The battery of a toy quadcopter slides in at the tail, behind a door that owners open with a fingertip, without tools. Origin: the hinge's axis in the middle of the doorway; z up, y aft.

- Doorway: 27.8 mm wide at the floor. Roof at z = 13.35, 1.15 mm thick, with a window of 3 x 2.5 mm centred at x = 8.5, y = 0.5 for a catch.
- Hinge: pockets 1.8 mm wide at both sides, from x = ±13.9 to ±15.5, closed from above after the door is laid in.
- Stops for the shut door at y = -0.65, in both upper corners.
- The battery's tray ends at y = -0.85 and leans on the door in a crash; tray and pack weigh 23 g.
- Open, the door should hang straight down, clear of the way. The belly's outer face is at z = -0.5.
- Release at about 4 N.
- 120,000 a year.

I want no loose spring or pin, so door, hinge and latch are one ABS moulding. It is a plate 1.2 mm thick with a frame 3.2 mm deep that stiffens it against the tray. Hinge pins of 1.6 mm stand out at both sides.

The frame's top bar is the spring: 20 mm long, 2.7 mm high and free at one end. There it carries a barb for the roof's window and a nib for the finger. The barb overlaps the roof by 0.75 mm, so release takes 3 x 2,200 x 5.25 x 0.75 / 19³ = 3.8 N. A 30° ramp lets the door snap shut by itself. Below the nib, a sill ends the stroke at 1.3 mm, where the bar's stress is about 32 MPa, still under ABS's yield.

The frame starts 0.5 mm above the hinge's axis, as far as the belly's face lies below it. The open door therefore hangs straight, with its frame against the belly.

The model, in build123d:

```python
"""Battery door. Stands on its hinge pins, and hangs open with its frame against the belly. The frame's top bar is a spring with a barb and a finger nib; the window's sill ends its stroke.

Drawn in the quadcopter's own frame, from its middle at floor level: the hinge's axis, the brief's origin, lies here at y = 60.2, z = 41.5."""

import math
from build123d import *

BELLY_Z = 41
BATTERY = (25, 46, 10.4)
BATTERY_PLAY = 0.15
TRAY_WALL = 1
TRAY_PLAY = 0.25
TRAY_HALF = BATTERY[0] / 2 + BATTERY_PLAY + TRAY_WALL
BAY_HALF = TRAY_HALF + TRAY_PLAY
ROOF_Z = 54.85
HINGE_Y = 60.2
HINGE_Z = 41.5
HINGE_D = 1.6
HINGE_PIN_L = 1.4
DOOR_T = 1.2
DOOR_TOP_Z, DOOR_FRAME = ROOF_Z - TRAY_PLAY, (2.6, 3.2)  # the frame round the door: width, thickness
LATCH_ROOT_X = -10.5
LATCH_END_X = 9.5
LATCH_H = 2.7
LATCH_STROKE = 1.3
BARB = (2, 2.2, 1)
NIB_Z = DOOR_TOP_Z - LATCH_H - 1


def slope(degrees):
    return math.tan(math.radians(degrees))


def rib(x0, x1, y0, y1, z0, z1, draft=0.6):
    """A block of that plan at z1 that widens toward z0 by its draft."""
    x0, x1, y0, y1 = *sorted((x0, x1)), *sorted((y0, y1))
    plan = lambda z, e: Wire.make_polygon([(x0 - e, y0 - e, z), (x1 + e, y0 - e, z), (x1 + e, y1 + e, z), (x0 - e, y1 + e, z)])
    if not draft:
        return Solid.make_box(x1 - x0, y1 - y0, abs(z1 - z0), Plane((x0, y0, min(z0, z1))))
    return Solid.make_loft([plan(z0, abs(z1 - z0) * slope(draft)), plan(z1, 0)], ruled=True)


def box(x0, x1, y0, y1, z0, z1):
    return rib(x0, x1, y0, y1, z0, z1, 0)


def lying(x0, x1, z0, z1, y0, y1):
    """A block of that face at y1 that widens toward y0 by its draft."""
    return rib(x0, x1, -z0, -z1, y0, y1).rotate(Axis.X, -90)


half, top, inner, outer = BAY_HALF - 0.2, DOOR_TOP_Z, HINGE_Y - DOOR_T / 2, HINGE_Y + DOOR_T / 2
face, nib, gap = inner + DOOR_FRAME[1], LATCH_END_X - 4, 1.1
with BuildPart() as door:
    add([box(-half, half, inner, outer, HINGE_Z, top), box(-half, half, inner, face, 2 * HINGE_Z - BELLY_Z, top)])
    add(box(DOOR_FRAME[0] - half, half - DOOR_FRAME[0], outer, face, HINGE_Z, NIB_Z - LATCH_STROKE - 1.3), mode=Mode.SUBTRACT)
    add([box(LATCH_ROOT_X, LATCH_END_X, inner, face, top - LATCH_H - gap, top - LATCH_H), box(nib - gap, LATCH_END_X + gap, inner, face, NIB_Z - LATCH_STROKE, top - LATCH_H),
         box(LATCH_END_X, LATCH_END_X + gap, inner, face, NIB_Z, top)], mode=Mode.SUBTRACT)
    add([box(nib, LATCH_END_X, inner, face, NIB_Z, top), lying(nib + 0.1, LATCH_END_X - 0.1, NIB_Z + 0.1, NIB_Z + 1.3, face, face + 1.4)])
    with Locations((0, HINGE_Y, HINGE_Z)):
        Cylinder(HINGE_D / 2, 2 * (BAY_HALF + HINGE_PIN_L), rotation=(0, 90, 0))
    with BuildSketch(Plane.YZ.offset(LATCH_END_X)):
        Polygon((inner, top), (inner + BARB[1], top), (inner + BARB[1], top + BARB[2]), (inner + BARB[2] / slope(30), top + BARB[2]), align=None)
    extrude(amount=-BARB[0])

result = door.part
```
